Lower ball joint of a car's front suspension: design the stud that joins the socket to the wheel carrier. Zero is the ball's centre; heights run up the stud.

A plastic seat holds a 27 mm ball, open above. The steel housing's mouth is 26 mm across up to 8.5 high, then flares. The housing must be able to tilt 27° on the stud. A rubber boot's neck, bore 17, turns on the stud just below the carrier and must not slip down.

The carrier's hole starts at 24 high, 18 mm wide, and narrows at 1:8. An M12 x 1.5 flange nut, 13.8 high, seats at 46 in a pocket 32 high, and has to be lifted over the stud's end. The stud must be kept from turning until it grips.

The arm pushes 7 kN sideways at the ball. 200,000 a year.

Bending at the neck against tilt is the conflict here. With a 14.4 mm neck the housing's mouth touches at about 29°, just beyond the 27° asked. The 7 kN then gives 7,000 × 13.6 / 293 = 325 MPa where the neck starts to widen. Tempered 42CrMo4 at 32 HRC, about 1,000 MPa strength, carries that.

The stud is cold headed with its thread rolled, necked on the lathe, tempered, then ground on ball and taper and phosphated.

A 22 mm collar at 19.2 keeps the boot's neck up against the carrier. The taper starts 18 mm wide at 24 and is 16.5 mm long. The full thread begins at 44, inside the hole, so the nut can always draw the taper in. The end is at 62, which leaves the nut room to pass. A 5 mm hexagon socket there holds the stud while the nut is started.

The part in FreeCAD (millimetres):

```python
"""Ball stud."""

import math

import FreeCAD as App
import Part
from FreeCAD import Vector

TAPER = 1 / 8
JOINT_BALL_R, BALL_FLAT, NECK_R, STUD_R = 13.5, -12.5, 7.2, 9
TAPER_FROM, TAPER_TO, STUD_TIP, STUD_THREAD = 24, 46, 62, 12
STUD_KEY = 5  # a hex socket holds the stud until its taper bites
TAPER_LENGTH, NECK_BLEND, BOOT_STOP = 16.5, 3.5, (11, 19.2)  # the collar under the boot's neck

STUD_NECK = [(NECK_R, 10), (NECK_R, BOOT_STOP[1] - 4), (BOOT_STOP[0], BOOT_STOP[1] - 0.8)]
STUD_TAPER = [(STUD_R, BOOT_STOP[1]), (STUD_R, TAPER_FROM), (STUD_R - TAPER_LENGTH * TAPER / 2, TAPER_FROM + TAPER_LENGTH)]
STUD_RELIEF = (STUD_THREAD / 2 - 0.5, TAPER_TO - 4.2)  # the thread starts inside the boss, so the nut can draw the taper in

# the neck runs into the collar's cone by an arc
neck_bottom, neck_top, collar = STUD_NECK
flare = math.atan2(collar[0] - neck_top[0], collar[1] - neck_top[1])
setback = NECK_BLEND * math.tan(flare / 2)
blend_start = (neck_top[0], neck_top[1] - setback)
blend_mid = (blend_start[0] + NECK_BLEND * (1 - math.cos(flare / 2)), blend_start[1] + NECK_BLEND * math.sin(flare / 2))
blend_end = (neck_top[0] + setback * math.sin(flare), neck_top[1] + setback * math.cos(flare))

r = STUD_THREAD / 2
neck = Part.makePolygon([Vector(x, 0, z) for x, z in [(0, 10), neck_bottom, blend_start]])
blend = Part.Arc(*[Vector(x, 0, z) for x, z in [blend_start, blend_mid, blend_end]]).toShape()
shank = Part.makePolygon([Vector(x, 0, z) for x, z in [
    blend_end, collar, BOOT_STOP, *STUD_TAPER, STUD_RELIEF, (r - 0.5, TAPER_TO - 2.5), (r, TAPER_TO - 2),
    (r, STUD_TIP - 1), (r - 1, STUD_TIP), (0, STUD_TIP), (0, 10)]])
profile = Part.Face(Part.Wire(neck.Edges + [blend] + shank.Edges))
stud = profile.revolve(Vector(0, 0, 0), Vector(0, 0, 1), 360)

# the ball, blended into the neck
ball_top = math.sqrt(JOINT_BALL_R**2 - NECK_R**2)
stud = stud.fuse(Part.makeSphere(JOINT_BALL_R)).removeSplitter()
stud = stud.makeFillet(NECK_BLEND, [
    edge for edge in stud.Edges
    if all(abs(vertex.Z - ball_top) < 0.5 for vertex in edge.Vertexes)
])

# the flat under the ball
stud = stud.cut(Part.makeBox(
    3 * JOINT_BALL_R, 3 * JOINT_BALL_R, JOINT_BALL_R,
    Vector(-1.5 * JOINT_BALL_R, -1.5 * JOINT_BALL_R, BALL_FLAT - JOINT_BALL_R),
))

# the hex socket in the tip
key_r = STUD_KEY / math.cos(math.pi / 6) / 2
hexagon = Part.makePolygon([
    Vector(key_r * math.cos(i * math.pi / 3), key_r * math.sin(i * math.pi / 3), STUD_TIP)
    for i in [0, 1, 2, 3, 4, 5, 0]
])
stud = stud.cut(Part.Face(hexagon).extrude(Vector(0, 0, -STUD_KEY)))

result = stud
Part.show(result)
```
